This output shaft of a small switch presser turns ±45° and carries an arm. z runs forward along its axis; angles are seen from the front.

- Bearings: 3.1 bore, z = -0.8 to 1.6; 6.6 bore, z = 12.4 to 15.3.
- Driving pinion: module 0.5, 10 teeth, 20°, shift +0.45, 8.71 away at 176°, z = 7 to 12.3. It brings 0.177 N m.
- Other gears leave a radius of 2.1 at z = 0.4 to 1.4, 2.9 at 1.7 to 3.8, and 3.0 at 4.1 to 7.
- Stops: a track in the front bearing's plate, 1 deep from z = 12.4, out to radius 5.6, stops a 3 wide lug at ±50° from 176°.
- Potentiometer: 2.5 bore with an upper flat at 2.0, 2.2 thick, behind z = -0.8. No play in rotation.
- Arm: seats at z = 25.8. Its spigot, 1.4 long, has 24 V teeth 0.2 high, 4.91 over them at the seat. Its screw needs a brass M2 insert, 5 long, for a 3.0 hole.
- 100,000 presses; 100,000 pieces a year.

Gear, shaft, stop and sensor drive all turn together, so one acetal moulding replaces four pieces and their joints. Acetal also runs well in greased plain bearings.

A ±50° swing needs only part of a gear: seven teeth of a 24-tooth wheel, 5 mm wide. They carry 177 / 6.15 = 29 N. The teeth are unshifted, which keeps their full root. Two pockets in the back thin the sector's thick middle.

The front journal is 6.5 mm. That diameter would foul the gears behind, so the shaft necks to 4.4 mm there and ends in a 3 mm journal. A lug on the sector's front face runs in the stop track.

The tail is 0.1 mm smaller than the potentiometer's bore, and a small rib, 0.05 proud of that bore, presses the flats together to take out the play.

From the front, a serrated mouth 1.5 deep takes the arm, and a hole 5 mm deep the insert. A tapered core of 2.4 mm runs on to z = 3.4 and keeps the walls moderate.

The model, in CadQuery:

```python
"""Stem. The stem, moulded in one with the output sector, a stop lug and the potentiometer's tail."""

import math
import cadquery as cq

DEPTH = 35
DRAFT = 1
STEM_D, STEM_OUT = 6.5, 8.3
ARM_T = 5
FINE_DRAFT = 0.5
SPLINE_TEETH, SPLINE_H, SPLINE_PLAY, SPLINE_LEAD = 24, 0.2, 0.03, 0.2  # serration as on a servo horn
SPLINE_D, STEM_SPLINE_L = 5, 1.4  # over the teeth at the spigot's root, and how far it enters the stem
ARM_Z = DEPTH / 2 + STEM_OUT
LAP_Z = ARM_T / 2
STAGES = ((0.25, 10, 43), (0.3, 10, 33), (0.3, 10, 36), (0.4, 10, 27), (0.5, 10, 24))  # 331:1
STAGE_ANGLES = (68, 12, 352, 293, 176)  # the way from each wheel to its pinion
PRESSURE_ANGLE, SHIFT, PINION_ADDENDUM, WHEEL_ADDENDUM = 20, 0.45, 0.85, 1.1  # the last three in modules
WHEEL_SHIFTS = (-SHIFT, -SHIFT, -SHIFT, -SHIFT, 0)  # the sector keeps its full root
ROOT_GAP, THINNING = 0.25, 0.15  # in modules; the backlash comes off the pinions
WHEEL_Z = ((10.8, 12.2), (0.4, 1.4), (1.7, 3.8), (4.1, 7), (7.3, 12.3))  # back and front face of each wheel
SECTOR_TEETH = 7
END_PLAY = 0.1
LUG_W, LUG_R, LUG_H = 3, 5.3, 1
SECTOR_POCKET_R, SECTOR_POCKET_ANGLE, SECTOR_POCKET_D, SECTOR_POCKET_H = 3.6, 20, 1.5, 3.4
SHOULDER_Z, NECK_D, TAIL_D, KEY_D, KEY_FLAT, KEY_L = 1.7, 4.4, 3, 2.5, 2, 2.8
KEY_PLAY, CRUSH_D, CRUSH = 0.1, 0.6, 0.05  # a rib on the tail squeezes its flat against the potentiometer's
STEM_CORE_D, STEM_CORE_Z = 2.4, 3.4
INSERT_D, INSERT_L, INSERT_GRIP = 3, 5, 0.02  # M2 heat-set insert for a 3.0 hole, which is 0.4 under its knurls
INSERT_Z = ARM_Z - STEM_SPLINE_L - END_PLAY
BACK_Z = -0.8
LID_Z = 12.4
BEARING_L = 2.9
LEAD_IN = 0.3
POT_T = 2.2


def slope(degrees):
    return math.tan(math.radians(degrees))


def polar(radius, degrees):
    return radius * math.cos(math.radians(degrees)), radius * math.sin(math.radians(degrees))


def involute(radians):
    return math.tan(radians) - radians


def tooth_angle(module, teeth, shift, radius):
    """Half of what an involute tooth spans at a radius, in degrees."""
    alpha = math.radians(PRESSURE_ANGLE)
    at = math.acos(min(module * teeth / 2 * math.cos(alpha) / radius, 1))
    half = (math.pi / 2 + 2 * shift * math.tan(alpha) - (THINNING if shift > 0 else 0)) / teeth
    return math.degrees(half + involute(alpha) - involute(at))


def tip_radius(module, teeth, shift):
    return module * (teeth / 2 + shift + (PINION_ADDENDUM if shift > 0 else WHEEL_ADDENDUM))


def root_radii(module, teeth, shift):
    """The floor of a tooth gap, and where its arc meets the flanks. A wheel's is a full round, tangent to them; a pinion's stays flatter, to pass the wheel's broad tips."""
    root = module * (teeth / 2 + shift - (WHEEL_ADDENDUM if shift > 0 else PINION_ADDENDUM))
    floor = root - ROOT_GAP * module
    if shift > 0:
        return floor, root
    for _ in range(10):
        lean = math.acos(min(module * teeth / 2 * math.cos(math.radians(PRESSURE_ANGLE)) / root, 1))
        half_gap = math.radians(180 / teeth - tooth_angle(module, teeth, shift, root))
        root = floor * math.cos(lean + half_gap) / (math.cos(lean) - math.sin(half_gap))
    return floor, root


def sector_outline(module, teeth, shift, z, kept, first):
    """A sector of involute teeth with round roots at height z, the first at the angle given."""
    (floor, root), tip = root_radii(module, teeth, shift), tip_radius(module, teeth, shift)
    radii = [root + (tip - root) * k / 4 for k in range(5)]
    flank = [(r, tooth_angle(module, teeth, shift, r)) for r in radii]
    foot, land, pitch = flank[0][1], flank[-1][1], 360 / teeth
    outline = cq.Workplane("XY", origin=(0, 0, z)).moveTo(0, 0).lineTo(*polar(root, first - foot))
    for k in range(kept):
        at = first + k * pitch
        outline = (
            outline.spline([polar(r, at - half) for r, half in flank[1:]], includeCurrent=True)
            .threePointArc(polar(tip, at), polar(tip, at + land))
            .spline([polar(r, at + half) for r, half in flank[-2::-1]], includeCurrent=True)
        )
        if k < kept - 1:
            outline = outline.threePointArc(polar(floor, at + pitch / 2), polar(root, at + pitch - foot))
    return outline.close()


def serration(diameter, z):
    """A ring of V teeth with short lands at height z; diameter is the size over them."""
    pitch, tip = 360 / SPLINE_TEETH, diameter / 2
    tooth = ((tip - SPLINE_H, -0.42), (tip, -0.08), (tip, 0.08), (tip - SPLINE_H, 0.42))
    points = [(*polar(radius, (k + share) * pitch), z) for k in range(SPLINE_TEETH) for radius, share in tooth]
    return cq.Wire.makePolygon([cq.Vector(*point) for point in points], close=True)


def spigot_d(z):
    """Over the teeth of the outer arm's drafted spigot, at a height in the arm."""
    return SPLINE_D - 2 * (LAP_Z - z) * slope(DRAFT)


def serration_mouth(diameter, z):
    """The lead-in of a serrated bore, down from height z."""
    return cq.Solid.makeCone(
        diameter / 2 + END_PLAY / 2, diameter / 2 - SPLINE_H - END_PLAY / 2, SPLINE_LEAD,
        cq.Vector(0, 0, z), cq.Vector(0, 0, -1),
    )


module, _, teeth = STAGES[-1]
back, front = WHEEL_Z[-1]
journal_end = LID_Z + BEARING_L
stem = (
    cq.Workplane("XZ")
    .polyline([
        (0, BACK_Z - END_PLAY / 2),
        (TAIL_D / 2 - END_PLAY, BACK_Z - END_PLAY / 2),
        (TAIL_D / 2, BACK_Z + END_PLAY),
        (TAIL_D / 2, SHOULDER_Z),
        (NECK_D / 2 - (back - SHOULDER_Z) * slope(FINE_DRAFT), SHOULDER_Z),
        (NECK_D / 2, back),
        (STEM_D / 2 - (front - back) * slope(FINE_DRAFT), back),
        (STEM_D / 2, front),
        (STEM_D / 2, journal_end),
        (STEM_D / 2 - (ARM_Z - journal_end) * slope(FINE_DRAFT), ARM_Z),
        (0, ARM_Z),
    ])
    .close()
    .revolve(360, (0, 0, 0), (0, 1, 0))
)

# Sector, lug, tail, serration and coring
first = STAGE_ANGLES[-1] - (SECTOR_TEETH - 1) * 180 / teeth
sector = sector_outline(module, teeth, WHEEL_SHIFTS[-1], back, SECTOR_TEETH, first).extrude(front - back)
pockets = (
    cq.Workplane("XY", origin=(0, 0, back))
    .pushPoints([polar(SECTOR_POCKET_R, STAGE_ANGLES[-1] + side * SECTOR_POCKET_ANGLE) for side in (-1, 1)])
    .circle(SECTOR_POCKET_D / 2)
    .extrude(SECTOR_POCKET_H, taper=FINE_DRAFT)
)

lug_x = math.sqrt(LUG_R**2 - (LUG_W / 2) ** 2)
lug = (
    cq.Workplane("XY", origin=(0, 0, front))
    .moveTo(0, -LUG_W / 2)
    .lineTo(lug_x, -LUG_W / 2)
    .threePointArc((LUG_R, 0), (lug_x, LUG_W / 2))
    .lineTo(0, LUG_W / 2)
    .close()
    .extrude(LUG_H, taper=DRAFT)
    .rotate((0, 0, 0), (0, 0, 1), STAGE_ANGLES[-1])
)

key_r, flat_y = (KEY_D - KEY_PLAY) / 2, KEY_FLAT - KEY_D / 2
flat_x = math.sqrt(key_r**2 - flat_y**2)
key = (
    cq.Workplane("XY", origin=(0, 0, BACK_Z))
    .moveTo(-flat_x, flat_y)
    .threePointArc((0, -key_r), (flat_x, flat_y))
    .close()
    .extrude(-KEY_L)
    .faces("<Z")
    .edges()
    .chamfer(LEAD_IN)
)
rib = (
    cq.Workplane("XY", origin=(0, (CRUSH_D - KEY_D) / 2 - CRUSH, BACK_Z))
    .circle(CRUSH_D / 2)
    .extrude(-POT_T)
)

spline_bore = cq.Solid.makeLoft(
    [serration(spigot_d(z - ARM_Z) + SPLINE_PLAY, z) for z in (INSERT_Z, ARM_Z)], True
)
insert_r = (INSERT_D - INSERT_GRIP) / 2
insert_bore = cq.Solid.makeCone(
    insert_r, insert_r - INSERT_L * slope(FINE_DRAFT), INSERT_L,
    cq.Vector(0, 0, INSERT_Z), cq.Vector(0, 0, -1),
)
core_l = INSERT_Z - INSERT_L - STEM_CORE_Z
core = cq.Solid.makeCone(
    STEM_CORE_D / 2, STEM_CORE_D / 2 - core_l * slope(FINE_DRAFT), core_l,
    cq.Vector(0, 0, INSERT_Z - INSERT_L), cq.Vector(0, 0, -1),
)

result = (
    stem.union(sector)
    .cut(pockets)
    .union(lug)
    .union(key)
    .union(rib)
    .cut(cq.Workplane(obj=spline_bore))
    .cut(cq.Workplane(obj=serration_mouth(spigot_d(0), ARM_Z)))
    .cut(cq.Workplane(obj=insert_bore))
    .cut(cq.Workplane(obj=core))
)
```
